When our towing robot backs up without a load, its hitch must be held straight. A solenoid bolt does that, and this part gives the bolt something to catch. It turns with the yoke, which swings ±60° about a vertical axis.

From that axis, on the yoke's flat underside:

- the shaft's end, 1 mm inside the yoke, has an M8 thread; the yoke has to be held up on the shaft by it;
- two M6 threads are 40 mm to each side and 12 mm to the rear;
- a lug hangs down from 37 mm to the rear onward.

The bolt is 12 mm thick and comes from the front, centred 3 mm below the underside. Its tip moves from 62 mm to 50 mm from the axis. It may be released early, and must then wait until the hitch comes round.

At worst the hitch's wheel skids sideways, which puts 128 Nm on the yoke. Wet floor, 30 a year.

The bolt may come out early, so it needs a smooth rim to ride on over 60° to each side, and one notch to drop into. A flat disc gives both. It is laser-cut from 6 mm stainless, left bare because the bolt would rub off any paint.

The rim's radius is 60 mm, 2 mm short of the drawn-back tip. The notch is 12.4 mm wide, so the play is ±0.2 mm, or ±0.2° of yaw. It is 12 mm deep, 2 mm more than the bolt enters, and its mouth flares to catch the bolt.

A 9 mm hole in the centre takes the shaft's M8 screw, so the plate also serves as the washer that holds the yoke up. Two 6.6 mm holes take the M6 screws. The rear is cut off straight, 0.2 mm in front of the lug.

The bolt bears about 54 mm from the axis, where 128 Nm is 2.4 kN. It touches the notch's flank over only about 6 mm, so a full skid may mark the flank. This is to be tested.

The part in FreeCAD (millimetres):

```python
"""Lock plate, about the yaw axis, with y to the rear. Its upper face, at z = 6, lies against the yoke's underside, and its flat 0.2 in front of the lug. The bolt rides on its rim until the notch comes round."""

import FreeCAD as App
import Part
from FreeCAD import Vector

YAW_Y = 575
YOKE_LUG = 18
FLOAT_Y = 630
LOCK_R, LOCK_NOTCH, LOCK_SCREW = 60, (12.4, 12), (40, 12)
HITCH_T = 6
CLEAR = {3: 3.4, 4: 4.5, 5: 5.5, 6: 6.6, 8: 9, 10: 11}  # ISO 273 medium
SIDES = (1, -1)


def both_sides(half):
    """The corners of a shape that is symmetric about x = 0."""
    return [*half, *[(-x, y) for x, y in reversed(half)]]


def circles(spots, d):
    return [Part.makeCylinder(d / 2, HITCH_T, Vector(x, y, 0)) for x, y in spots]


def mirrored(spots):
    return [(s * x, y) for x, y in spots for s in SIDES]


LUG_FRONT = FLOAT_Y - YOKE_LUG - YAW_Y

half, depth = LOCK_NOTCH[0] / 2, LOCK_NOTCH[1]

plate = Part.makeCylinder(LOCK_R, HITCH_T)
plate.rotate(Vector(0, 0, 0), Vector(0, 0, 1), -90)  # the seam falls in the notch

flat = Part.makeBox(2 * LOCK_R, 2 * LOCK_R, HITCH_T, Vector(-LOCK_R, LUG_FRONT - 0.2, 0))

corners = both_sides([(half + 2, -LOCK_R - 1), (half, 3 - LOCK_R), (half, depth - LOCK_R)])
points = [Vector(x, y, 0) for x, y in corners]
notch = Part.Face(Part.makePolygon(points + points[:1])).extrude(Vector(0, 0, HITCH_T))
inner = [
    e for e in notch.Edges
    if abs(e.CenterOfMass.y - (depth - LOCK_R)) < 0.01 and abs(e.CenterOfMass.x) > half - 0.01
]
notch = notch.makeFillet(1.5, inner)

holes = circles([(0, 0)], CLEAR[8]) + circles(mirrored([LOCK_SCREW]), CLEAR[6])
for tool in [flat, notch, *holes]:
    plate = plate.cut(tool)

result = plate.removeSplitter()
Part.show(result)
```
